A strapped-on battery must not slide about on a quadcopter's roof or rest on its screw heads. This part lies between the two.

- Datum: frame centre, x across, y to the tail, mm.
- The battery is 75 long, weighs 200 g and presses with 24 N at full thrust.
- The roof is a flat plate, at least 30 wide here. It has windows on its middle line: 14 x 20 at y = -9, 14 x 22 at y = 19 and 12 x 14 at y = 42.
- Screw heads 5.7 across and 1.65 high stand at (±15, 26.5).
- A camera mount fills the roof forward of y = -25.
- It must stay on the roof when the battery is changed.
- 9 a year, light.

Grip and a soft seat call for rubber. I choose 3 mm EPDM sheet with an adhesive back, cut by laser, which needs no tool for nine pieces. At 3 mm the battery lies 1.35 mm over the screw heads.

The pad runs from y = -22 to 53, the battery's full 75 mm, and keeps 3 mm from the camera mount. It is 28 mm wide in front and 27 mm behind. Beside the screws it narrows to 21 mm, which leaves 1.6 mm round the heads.

Its three windows repeat those of the roof. Rubber there would have nothing to stick to, and leaving it out saves 2 to 3 g. About 1,200 mm² remains, so 24 N presses with only 0.02 MPa and hardly squeezes the pad. The outer corners are rounded, which makes them harder to peel.

The part in CadQuery (millimetres):

```python
"""Battery pad."""

import cadquery as cq

TOP_WINDOWS = [(0, -40, 12, 14), (0, -9, 14, 20), (0, 19, 14, 22), (0, 42, 12, 14), (0, 62, 12, 14)]
WINDOW_R = 2.5
PAD_T, PAD_ENDS = 3, (-22, 53)  # it stands 1.35 over the screw heads, and is as long as a six-cell pack
PAD_R = 3
PAD_HALF = [(14, PAD_ENDS[0]), (14, 18), (10.5, 22), (10.5, 31), (13.5, 35), (13.5, PAD_ENDS[1])]

pad = (
    cq.Workplane("XY")
    .polyline(PAD_HALF + [(-x, y) for x, y in reversed(PAD_HALF)])
    .close()
    .extrude(PAD_T)
    .edges("|Z")
    .fillet(PAD_R)
)

for x, y, width, length in TOP_WINDOWS[1:-1]:
    window = (
        cq.Workplane("XY")
        .center(x, y)
        .rect(width, length)
        .extrude(PAD_T)
        .edges("|Z")
        .fillet(WINDOW_R)
    )
    pad = pad.cut(window)

result = pad
```
